- Ties a travelling carriage to the lower run of its drive belt. The belt must be changeable while the carriage still carries its head in front.
- Datum: carriage's left edge (x, inward), its rear face (y, rearward), the line through the pulley axes (z, downward).
- Belt: endless HTD 3M, 15 mm wide, teeth up, pitch line at z = 9.55, middle at y = 21.5. Its other run lies as far above the axis line.
- The carriage is 9.5 mm thick and has two M3 threads in its left edge, at z = 8 and 15.5.
- Room: a rail block begins at x = 24.3, a rail at z = 21, the beam's web at y = 31. From y = 26 rearward the belt runs in a channel of the beam, whose lower wall is at z = 20.5.
- Pull: 125 N at most, either way, with many reversals.
- A flat steel pressure pad, 23 × 15 × 1.9 mm, is available.
- 300 a year.

The head blocks the front, so I fix the clamp from the side: an ear 6 mm thick laps the carriage's left edge and takes two M3 screws. The body lies behind the carriage, 24 mm long, which just fits beside the rail block.

The belt is endless, so it enters sideways through a slot that opens toward the web. One jaw has eight tooth pockets at 3 mm pitch, so the pull goes through the teeth. In the other jaw two M3 set screws press the pad on the belt's back. At 0.2 N m each gives 0.2 / (0.2 × 0.003) = 330 N, so the teeth cannot climb out. The slot is 3.6 mm wide: room for belt and pad.

It is milled from 6061. The pockets are drilled as 1.8 mm holes before the slot is sawn through them, which leaves round grooves without a special cutter.

The part in OpenSCAD (millimetres):

```openscad
/*
X belt clamp. Its ear is screwed to the carriage's edge, so the belt is changed with the head in place.

Here x runs outward from the body's inner end, y downward from the pulley axes, and z forward from the end at the web.
From the brief's datum a point lies at x = 24 - x here, y = 29 - z here, z = y here.
*/

$fn = 96;
eps = 0.01;

M3 = 3;
M3_CLEAR = 3.4;

function row(pitch, count, middle = 0) =
    [for (k = [0 : count - 1]) middle + pitch * (k - (count - 1) / 2)];

BELT_PITCH = 3;
BELT_BACK = 0.8;
BELT_LAND = 0.38;
TEETH = 20;
WIDE_BELT = 15;
PULLEY_R = TEETH * BELT_PITCH / (2 * PI);
BELT_Z = 9.5;
CLAMP_L = 24;
CLAMP_IN = 4;
CLAMP_OUT = 19.5;
CLAMP_SLOT = 3.6;
CLAMP_DEEP = WIDE_BELT + 0.2;
CLAMP_TOOTH = 1.8;
PAD_FACE = PULLEY_R + BELT_BACK - 0.1;
PAD_SCREWS = row(12, 2, CLAMP_L / 2);
RAIL15_TOP = 28;
SEAT_Y = 554.5;
WEB_Y = 557.5;
X_CARRIAGE_T = 9.5;
X_CARRIAGE_Y = SEAT_Y - RAIL15_TOP;
X_CLAMP_EAR = 6;
X_CLAMP_SCREWS = [8, 15.5];

high = WEB_Y - X_CARRIAGE_Y - BELT_Z + WIDE_BELT / 2;

// The jaws' block with the ear at its outer end, drawn in x and z
module body() {
    translate([0, CLAMP_OUT, 0])
        rotate([90, 0, 0])
            linear_extrude(height = CLAMP_OUT - CLAMP_IN)
                polygon([
                    [0, 0],
                    [CLAMP_L, 0],
                    [CLAMP_L, high - 8],
                    [CLAMP_L + X_CLAMP_EAR, high - 8],
                    [CLAMP_L + X_CLAMP_EAR, high + X_CARRIAGE_T],
                    [CLAMP_L, high + X_CARRIAGE_T],
                    [CLAMP_L, high],
                    [0, high]
                ]);
}

// A jaw grooved for an HTD 3M belt, which lies along x and enters from z = 0; set screws in the other jaw press the pad on its back.
module belt_grip() {
    land = PULLEY_R - BELT_LAND;

    translate([0, 0, -eps])
        linear_extrude(height = CLAMP_DEEP + eps) {
            for (x = row(BELT_PITCH, floor(CLAMP_L / BELT_PITCH), CLAMP_L / 2))
                translate([x, land - 0.25])
                    circle(d = CLAMP_TOOTH);
            translate([-eps, land])
                square([CLAMP_L + 2 * eps, CLAMP_SLOT]);
        }

    for (x = PAD_SCREWS)
        translate([x, CLAMP_OUT + eps, WIDE_BELT / 2])
            rotate([90, 0, 0])
                cylinder(d = M3, h = CLAMP_OUT - PAD_FACE + eps);
}

module ear_screws() {
    for (y = X_CLAMP_SCREWS)
        translate([CLAMP_L - eps, y, high + X_CARRIAGE_T / 2])
            rotate([0, 90, 0])
                cylinder(d = M3_CLEAR, h = X_CLAMP_EAR + 2 * eps);
}

difference() {
    body();
    belt_grip();
    ear_screws();
}
```
